This hub carries the two folding blades of a drone's rotor and sits on the flat top of the motor, whose shaft axis and top face are the datum: there are four M4 threads on a 31 mm circle at 45 degrees to the blades' line, and a 16 mm shaft head stands up 3 mm in the middle. Each blade turns on a 12 mm bush, 10 mm long, 34 mm from the axis, held by a 6 mm shoulder screw from below (head 10 mm across, 4.5 mm high) between the hub and a 3 mm plate on top; its root has a 16 mm radius with straight flanks and must stop at 90 degrees either way. At full speed each blade pulls outward with 3.1 kN and the rotor lifts with 150 N, in rain and spray, and 1,600 hubs are needed a year.

The blades' pull decides the shape. If only one side held the pivot screw, it would bend, so the bush sits between a lower arm and the top plate. The hub is milled from 6061-T6 bar in two set-ups and anodised.

The lower arm is 8 mm thick. A 10.5 mm seat, 4.6 mm deep, sinks the screw's head clear of the motor and leaves 3.4 mm under the bush. At the pivot the section is about 128 mm2, so even the whole 3.1 kN gives only 24 MPa.

The middle is a block 32 mm wide that rises to 18 mm, level with the bushes' tops, so the plate lies flat on all three. Its ends stand 17.85 mm from the axis, 0.15 mm clear of the blades' round roots. When a blade folds to 90 degrees, its straight flank meets that face and stops.

A 16.1 mm bore centres the hub on the shaft's head.

CAD program (build123d, mm):

```python
"""Propeller hub."""

from math import cos, radians, sin
from build123d import *

CLEAR = {3: 3.4, 4: 4.5, 5: 5.5, 6: 6.1, 10: 10.2}   # clearance drills; M6 is a pivot
Z = Vector(0, 0, 1)
HEAD_D = 16
PROP_PCD = 31
PIVOT = 34
HUB_W = 32
HUB_END = 12
HUB_T = 8
ROOT_BUSH = (12, 10)
HEAD_SEAT = (10.5, 4.6)
ROOT_R = 16
BOSS_X, BOSS_TOP = PIVOT - ROOT_R - 0.15, HUB_T + ROOT_BUSH[1]


def both(points):
    """The points, and their images across x = 0."""
    return [*points, *[(-x, y) for x, y in points]]


def turn(x, y, angle):
    a = radians(angle)
    return x * cos(a) - y * sin(a), x * sin(a) + y * cos(a)


def circle_of(pcd, count=4, start=45):
    return [turn(pcd / 2, 0, start + 360 * k / count) for k in range(count)]


def on(z, points):
    return [(x, y, z) for x, y in points]


def toward(point, way):
    """A place whose z axis points along way."""
    return Plane(point, z_dir=way).location


def rod(points, way, d, length, mode=Mode.ADD):
    with Locations(*[toward(p, way) for p in points]):
        Cylinder(d / 2, length, align=(Align.CENTER, Align.CENTER, Align.MIN), mode=mode)


def drill(points, way, d, depth):
    rod(points, way, d, depth, Mode.SUBTRACT)


def block(x, y, z, corner=0, mode=Mode.ADD):
    """A box between pairs of coordinates, with round upright corners."""
    with BuildSketch(Plane.XY.offset(z[0]), mode=Mode.PRIVATE) as plan:
        with Locations((sum(x) / 2, sum(y) / 2)):
            RectangleRounded(x[1] - x[0], y[1] - y[0], corner) if corner else Rectangle(x[1] - x[0], y[1] - y[0])
    extrude(plan.sketch, z[1] - z[0], mode=mode)


def across(size):
    return -size / 2, size / 2


PIVOTS, HUB_PILOT = both([(PIVOT, 0)]), HEAD_D + 0.1


def hub_plan():
    with BuildSketch(mode=Mode.PRIVATE) as plan:
        with BuildLine():
            end = CenterArc((PIVOT, 0), HUB_END, -75, 150)
            Polyline(end @ 1, (BOSS_X, HUB_W / 2), (0, HUB_W / 2), (0, -HUB_W / 2), (BOSS_X, -HUB_W / 2), end @ 0)
        make_face()
        mirror(about=Plane.YZ)
    return plan.sketch


with BuildPart() as hub:
    extrude(hub_plan(), HUB_T, dir=Z)
    block((-BOSS_X, BOSS_X), across(HUB_W), (HUB_T, BOSS_TOP))       # its ends stop the folded blades
    drill([(0, 0, 0)], Z, HUB_PILOT, BOSS_TOP)
    drill(on(0, circle_of(PROP_PCD)), Z, CLEAR[4], BOSS_TOP)
    drill(on(0, PIVOTS), Z, CLEAR[6], HUB_T)
    drill(on(0, PIVOTS), Z, *HEAD_SEAT)

result = hub.part
```
